One side plate of a flat belt conveyor that stands on a machine deck. Datum: the tail roller's axis; s runs toward the drive, n upward, in mm.

- Drive shaft, 25 across: s 1220. Its bearing housing, M6: (1182, 35), (1258, 35), (1220, −48).
- Tail axle's M8 screw: shifts 8 either way, pushed toward the tail from a lug welded at (70, 0).
- Slider bed and lamp, which have M6 threads of their own: n 19, s 110, 155, 345, 443, 777, 1110. Lamp cable's 14 mm grommet: (440, −10).
- Deck: n −211. Brackets, M6: n −176, s 720, 1000.
- Belt surface: n 39.5. Keep parts on it up to n 70.
- Guide rail, M6: n 62, s 30, 420, 760, 830, 900. End stop, M6: n 60, s 1210, 1236.
- A 230 wide chute, centred on s 1073, crosses just above n 62. M6: n 51, s 993, 1153.
- For s below 90, parts slide away underneath: keep clear below n −100.
- 25 a year, indoors.

Nearly everything here is a position in one plane, so a flat laser-cut plate holds both roller axes and the bed in line. It is 4.76 mm mild steel: thick enough for M6 threads, so housing and brackets need no nuts behind the belt.

- The lower edge rests on the deck from s 180 to 1278 and carries the weight directly. The brackets only hold the plate in place.
- Toward the tail this edge climbs to n −100 and then −45, which leaves the returning parts their way.
- The top edge is at n 73, 33.5 mm above the belt. It drops to n 62 over 232 mm for the chute, 1 mm wider each side.
- A 9 mm slot with 16 mm between its end centres gives the axle screw its travel. A 32 mm hole clears the drive shaft.
- Edges get a 0.3 mm chamfer on both faces, since hands reach in here. Paint follows tapping.

The model, in FreeCAD:

```python
"""Pick far side. Its top edge is lowered under the transfer chute."""

import FreeCAD as App
import Part
from FreeCAD import Vector

PLATE = 4.76
HEAVY = 15.88
CLEAR = {6: 6.6, 8: 9}
EDGE_BREAK = 0.3
TABLE_TOP = 748
DECK = TABLE_TOP + HEAVY
TAIL_X, TAIL_Z = -232, 975
LENGTH = 1220
LOW, HIGH = DECK - TAIL_Z, 73
TAKE_UP = 8
BED_END = 48
BED_HOLES = 19
LAMP_AT = 250
HOUSING_HOLES = [(-38, -35), (38, -35), (0, 48)]
ANGLE_HOLE = 35
SLIDE_W = 230
SLIDE_X = -1305
SLIDE_EDGE = 62


def break_edges(part):
    """Chamfers the outline and the openings of a flat piece, on both its faces."""
    edges = [e for e in part.Edges if abs(e.CenterOfMass.z - PLATE / 2) > PLATE / 4]
    return part.makeChamfer(EDGE_BREAK, edges)


def outline(points, radius):
    """A polygon with rounded corners, as a plate on z = 0."""
    corners = [Vector(x, y, 0) for x, y in points]
    plate = Part.Face(Part.makePolygon(corners + corners[:1])).extrude(Vector(0, 0, PLATE))
    uprights = [e for e in plate.Edges if abs(e.CenterOfMass.z - PLATE / 2) < PLATE / 4]
    return plate.makeFillet(radius, uprights)


def span(size, middle=0):
    return (middle - size / 2, middle + size / 2)


def through(points, d):
    """Holes through a plate that lies on z = 0."""
    return [Part.makeCylinder(d / 2, PLATE, Vector(x, y, 0)) for x, y in points]


SIDE_HOLE = 14


def housing_screws():
    """The pick belt's gearmotor hangs upside down on the far side."""
    return [(LENGTH + s, -n) for s, n in HOUSING_HOLES]


def bed_stations():
    count = round(LENGTH / 450) + 1
    return [round(BED_END + 62 + k * (LENGTH - 2 * BED_END - 124) / (count - 1)) for k in range(count)]


def pick_s(x):
    return TAIL_X - x


BACKLIGHT_WAY = (LAMP_AT + 190, -10)
BACKLIGHT_SCREWS = [(LAMP_AT + k * 95, BED_HOLES) for k in (-1, 1)]
PICK_FEET = (720, 1000)
GUIDE_SCREWS = [(s, 62) for s in (30, 420, 760, 830, 900)]
SLIDE_S = pick_s(SLIDE_X)
SLIDE_SCREWS = [(s, SLIDE_EDGE - 11) for s in span(160, SLIDE_S)]
END_STOP = LENGTH - 28
END_STOP_SCREWS = [(END_STOP + s, 60) for s in (18, 44)]
ANGLE_Z = DECK + ANGLE_HOLE


def side_holes():
    """A side plate's tapped and its plain holes, in (s, n)."""
    taps = housing_screws() + [(s, ANGLE_Z - TAIL_Z) for s in PICK_FEET]
    taps += SLIDE_SCREWS + END_STOP_SCREWS + GUIDE_SCREWS
    plain = [(s, BED_HOLES) for s in bed_stations()] + BACKLIGHT_SCREWS
    return through(taps, 6) + through(plain, CLEAR[6])


def take_up_slot():
    width = CLEAR[8]
    middle = Part.makeBox(2 * TAKE_UP, width, PLATE, Vector(-TAKE_UP, -width / 2, 0))
    ends = through([(-TAKE_UP, 0), (TAKE_UP, 0)], width)
    return middle.multiFuse(ends).removeSplitter()


def side_plate(points):
    part = outline(points, 5)
    part = part.cut(Part.makeCylinder(16, PLATE, Vector(LENGTH, 0, 0)))
    part = break_edges(part)
    return part.cut([take_up_slot()] + side_holes() + through([BACKLIGHT_WAY], SIDE_HOLE))


s0, s1 = span(SLIDE_W + 2, SLIDE_S)
notch = [(s1 + 4, HIGH), (s1, SLIDE_EDGE), (s0, SLIDE_EDGE), (s0 - 4, HIGH)]

result = side_plate([(-47, -45), (90, -100), (180, LOW), (LENGTH + 58, LOW), (LENGTH + 58, HIGH), *notch, (-47, HIGH)])
Part.show(result)
```
